Small free rollers under a toy robot's feet need a grip surface, so that the feet don't slew sideways as the robot steps on a hard floor. Design that surface as a separate ring.

The roller is a moulded drum with a seat 11.07 mm across and 9.2 mm long. At one end is a flange 13 mm across. Six round ribs, 1.4 mm thick, lie along the seat on a radius of 5.33 mm, 60 degrees apart. The axis is 7 mm above the floor at the heel and 8.2 mm at the toe. The slot in the sole is 14.6 mm long at its narrowest and 10.4 mm wide, and the roller, 10 mm long with its flange, turns in it.

If the robot tips, one roller may carry 5 N. The ring must go on by hand, without glue, and must neither creep round nor walk off. Each robot has four, so 400,000 a year.

Grip without glue points to an elastic ring, so I mould it in TPE. It cycles faster than vulcanised rubber, which counts at 400,000 a year.

The ring is 14 mm outside with a 1.6 mm wall, so its bore is 10.8 mm. On the 11.07 mm seat it is stretched by 2.5 %, enough to hold itself on and little enough to fit by hand. Stretched, it is about 14.2 mm across and still clears the slot.

Friction alone might let it creep under a sideways scrub. Six grooves in the bore take the drum's ribs and lock it in turning. They leave nearly 1 mm of wall above them.

The length of 9.2 mm fills the seat up to the flange, which stops the ring at that end. At the open end a sideways scrub works against friction alone, but there the side of the slot stops the ring after 0.4 mm at most. Chamfers of 0.32 mm on the outer edges keep them from catching on the floor or the slot.

The part in CadQuery (millimetres):

```python
"""Roller tyre."""

import cadquery as cq

TYRE_STRETCH = 1.025
TYRE_RIB = 1.4
TYRE_RIBS = 6
TYRE_FLANGE = 0.8
ROLLER = 14
ROLLER_WIDTH = 10
ROLLER_TYRE_WALL = 1.6
diameter = ROLLER
wall = ROLLER_TYRE_WALL
width = ROLLER_WIDTH

ring = (
    cq.Workplane("XY")
    .circle(diameter / 2)
    .extrude(width - TYRE_FLANGE)
    .edges("%CIRCLE")
    .chamfer(wall / 5)
    .faces(">Z")
    .workplane()
    .hole(diameter - 2 * wall)
)
ribs = (
    cq.Workplane("XY")
    .polarArray((diameter / 2 - wall) * TYRE_STRETCH - 0.2, 15, 360, TYRE_RIBS)
    .circle(TYRE_RIB / 2)
    .extrude(width)
)

result = ring.cut(ribs)
```
